Please design the wheel body for a small racing robot. It takes the drive from a motor pinion and carries a soft tyre. We need 400 a year.

Measure z outward along the axle from the wheel's inner end, where a 5 mm shim bears. The axle is a fixed 3 mm shoulder screw. Its 5 mm head starts at z = 15.5 and must be reachable with a hex key from outside. The wheel turns on two 683 ball bearings (3 x 7 x 3 mm) with 0.2 mm of end play and no preload.

The pinion has 8 teeth, module 0.5, 20 degrees, shift +0.3, tips 5.2 mm. It spans z = -1.2 to 2.8 at 11.05 mm centres. The ratio is 37:8. The track lies 10.25 mm below the axis.

The tyre is soft rubber, 20 mm long with a 10.5 mm bore, and occupies z = 4 to 24. It goes on without glue and must not creep off. Peak torque is 32 mN m, with 1.7 N radial and 1.7 N side load at the tyre.

Gear, flange and tyre seat are one piece, so no joint between them has to carry the torque. Resin printing forms the 1 mm high teeth cleanly. The bearing seats are reamed afterwards.

The 37 teeth are shifted by -0.7 to suit the 11.05 mm centres. Their tips are cut to 18.6 mm, which clears the pinion's roots and leaves 0.95 mm over the track. Peak tooth force is 32/9.25 = 3.5 N. The teeth are 2.6 mm wide and 0.68 mm thick at the root, so a load at the tip bends them with about 3.5 x 1.0/(2.6 x 0.68²/6) = 17 MPa, which the resin can bear.

Each bearing sits in a 6.94 mm seat against its own shoulder, formed by a 6 mm waist. The hub ends at z = 15.3, which leaves the 0.2 mm play. Beyond it a 10 mm hollow admits screw head and key.

The 11.5 mm seat stretches the tyre by a tenth. A 0.3 mm barb, sloped toward the outer end, lets the tyre slide on and resists its return.

The part in build123d (millimetres):

```python
"""Rim. Gear, flange and tyre seat in one; z runs outward from the gear's inner face.

Each bearing is pressed home on a shoulder of its own, by its outer ring."""

import math
from build123d import *

LEFT, RIGHT = -1, 1
SIDES = (LEFT, RIGHT)
ON_BASE = (Align.CENTER, Align.CENTER, Align.MIN)
LEAD_IN = 0.3
BEARING_PRESS = 0.06
INSERT_L = 3.0
MODULE = 0.5
GEAR_TEETH = 37
PRESSURE_ANGLE = 20.0
GEAR_SHIFT = -0.7
BACKLASH = 0.1
GEAR_D = 18.6
GEAR_W = 2.6
TYRE_W = 20.0
TYRE_Y = 62.0
RIM_Y, RIM_D, RIM_HOLLOW_D, RIM_FLANGE_D = 58.0, 11.5, 10.0, 15.6
RIM_L = TYRE_Y + TYRE_W - RIM_Y
BEARING_D = 7.0
BEARING_W = 3.0
RIM_WAIST_D, BARB_Z, BARB_L, BARB_H = 6.0, 6.0, 2.0, 0.3
END_PLAY = 0.2
AXLE_L = 25.0
MOUNT_Y = 45.5
AXLE_HEAD_Y = MOUNT_Y + INSERT_L + AXLE_L
HUB_L = AXLE_HEAD_Y - END_PLAY - RIM_Y


def polar(radius, degrees):
    return radius * math.cos(math.radians(degrees)), radius * math.sin(math.radians(degrees))


def gear_outline(teeth, shift, tip_d):
    """Involute spur gear with one tooth on +x; the flanks run radially below the base circle."""
    alpha, pitch_r = math.radians(PRESSURE_ANGLE), MODULE * teeth / 2
    base_r, tip_r, root_r = pitch_r * math.cos(alpha), tip_d / 2, pitch_r - MODULE * (1.25 - shift)
    thickness = MODULE * (math.pi / 2 + 2 * shift * math.tan(alpha)) - BACKLASH / 2
    involute = lambda angle: math.tan(angle) - angle
    half = lambda r: math.degrees(thickness / (2 * pitch_r) + involute(alpha) - involute(math.acos(min(base_r / r, 1))))
    start_r, step = max(base_r, root_r), 360 / teeth
    radii = [start_r + (tip_r - start_r) * k / 4 for k in range(5)]
    with BuildSketch() as outline:
        with BuildLine():
            for at in (k * step for k in range(teeth)):
                for way in SIDES:
                    Spline(*(polar(r, at + way * half(r)) for r in radii))
                    if root_r < base_r:
                        Line(polar(root_r, at + way * half(base_r)), polar(base_r, at + way * half(base_r)))
                ThreePointArc(polar(tip_r, at - half(tip_r)), polar(tip_r, at), polar(tip_r, at + half(tip_r)))
                ThreePointArc(polar(root_r, at + half(start_r)), polar(root_r, at + step / 2), polar(root_r, at + step - half(start_r)))
        make_face()
    return outline.sketch


def turned(profile):
    """A round piece from its half section, given as (diameter, z)."""
    with BuildPart() as piece:
        with BuildSketch(Plane.XZ):
            Polygon(*((d / 2, z) for d, z in profile), align=None)
        revolve(axis=Axis.Z)
    return piece.part


seat_d, flange_end, outer_floor = BEARING_D - BEARING_PRESS, TYRE_Y - RIM_Y, HUB_L - BEARING_W
teeth = gear_outline(GEAR_TEETH, GEAR_SHIFT, GEAR_D)
bore = turned([(0, 0), (seat_d + 2 * LEAD_IN, 0), (seat_d, LEAD_IN), (seat_d, BEARING_W), (RIM_WAIST_D, BEARING_W),
               (RIM_WAIST_D, outer_floor), (seat_d, outer_floor), (seat_d, HUB_L - LEAD_IN),
               (seat_d + 2 * LEAD_IN, HUB_L), (RIM_HOLLOW_D, HUB_L), (RIM_HOLLOW_D, RIM_L), (0, RIM_L)])
with BuildPart() as rim:
    Cylinder(RIM_D / 2, RIM_L, align=ON_BASE)
    chamfer(rim.edges().filter_by(GeomType.CIRCLE).sort_by(Axis.Z)[-1], LEAD_IN)
    with Locations((0, 0, BARB_Z)):
        Cone(RIM_D / 2 + BARB_H, RIM_D / 2, BARB_L, align=ON_BASE)
    Cylinder(RIM_FLANGE_D / 2, flange_end, align=ON_BASE)
    extrude(teeth, amount=GEAR_W, dir=(0, 0, 1))
    add(bore, mode=Mode.SUBTRACT)

result = rim.part
```
